At the upper end of a robot's camera mast this part joins a steel box tube, 70 × 50 mm with 2 mm walls, to the plate that carries the head. The tube leans forward at 45° in its 50 mm direction and is cut level, so its end measures 70 × 70.7 mm; from the centre of that end, four M5 countersunk screws come down through the 4.76 mm head plate at 24 mm to either side and 19 mm fore and aft, reaching 7.2 mm below it. Two cables with plugs up to 14 × 10 mm rise inside the tube to an opening in the head plate 24 mm wide, 7 to 41 mm forward of centre. The 5.6 kg head sits 29 mm forward and sees bumps of 3 g outdoors and in; 40 a year are built.

Screws come from above into the end of a closed tube, where no spanner reaches a nut, so the plate itself carries the threads. I use S235, which welds to the tube, 6.35 mm thick: that gives M5 nearly eight turns.

It is laser-cut to 78 × 82 mm. This leaves a ledge of 4 to 5.6 mm round the tube's end for an outside fillet weld. The threads are drilled and tapped after welding, so that distortion doesn't move them.

The head loads the joint with 5.6 × 9.81 × 3 × 0.029 = 4.8 N·m, or about 63 N a screw over 38 mm, so the screws are lightly loaded.

The cable slot is 22 mm wide and 40 long, which lets the plugs through. It lies forward of centre and ends 1.6 mm inside the tube's front wall, to overlap the head plate's opening as far as the tube allows. Between slot and threads 10.5 mm of metal remain.

The part in FreeCAD (millimetres):

```python
"""Mast top. Carries the head plate; the head's cables pass its slot"""

import math
import FreeCAD as App
import Part
from FreeCAD import Vector

PLATE = 4.76
THICK = 6.35
LIDAR_Z = 444
POST_TOP = LIDAR_Z - PLATE
MAST_LEAN = 45
MAST_Y = 199
HEAD_Z = 584
MAST_Z = (POST_TOP + THICK, HEAD_Z - THICK)
MAST_TOP_Y = MAST_Y - (MAST_Z[1] - MAST_Z[0]) * math.tan(math.radians(MAST_LEAN))
MAST_SCREWS, MAST_CABLE_Y = [(x, y) for x in (-24, 24) for y in (-19, 19)], 48


def slot(length, width, y):
    """A slot along y, length between its end centres, centred on (0, y)"""
    r = width / 2
    low, high = y - length / 2, y + length / 2
    a, b = Vector(r, low, 0), Vector(r, high, 0)
    c, d = Vector(-r, high, 0), Vector(-r, low, 0)
    wire = Part.Wire([
        Part.LineSegment(a, b).toShape(),
        Part.Arc(b, Vector(0, high + r, 0), c).toShape(),
        Part.LineSegment(c, d).toShape(),
        Part.Arc(d, Vector(0, low - r, 0), a).toShape(),
    ])
    return Part.Face(wire).extrude(Vector(0, 0, THICK))


plate = Part.makeBox(78, 82, THICK, Vector(-39, -41, 0))
corners = [e for e in plate.Edges if e.BoundBox.ZLength > THICK / 2]
plate = plate.makeFillet(6, corners)

holes = [slot(18, 22, MAST_CABLE_Y - MAST_TOP_Y + 8)]
holes += [Part.makeCylinder(2.5, THICK, Vector(x, y, 0)) for x, y in MAST_SCREWS]
plate = plate.cut(holes)

result = plate
Part.show(result)
```
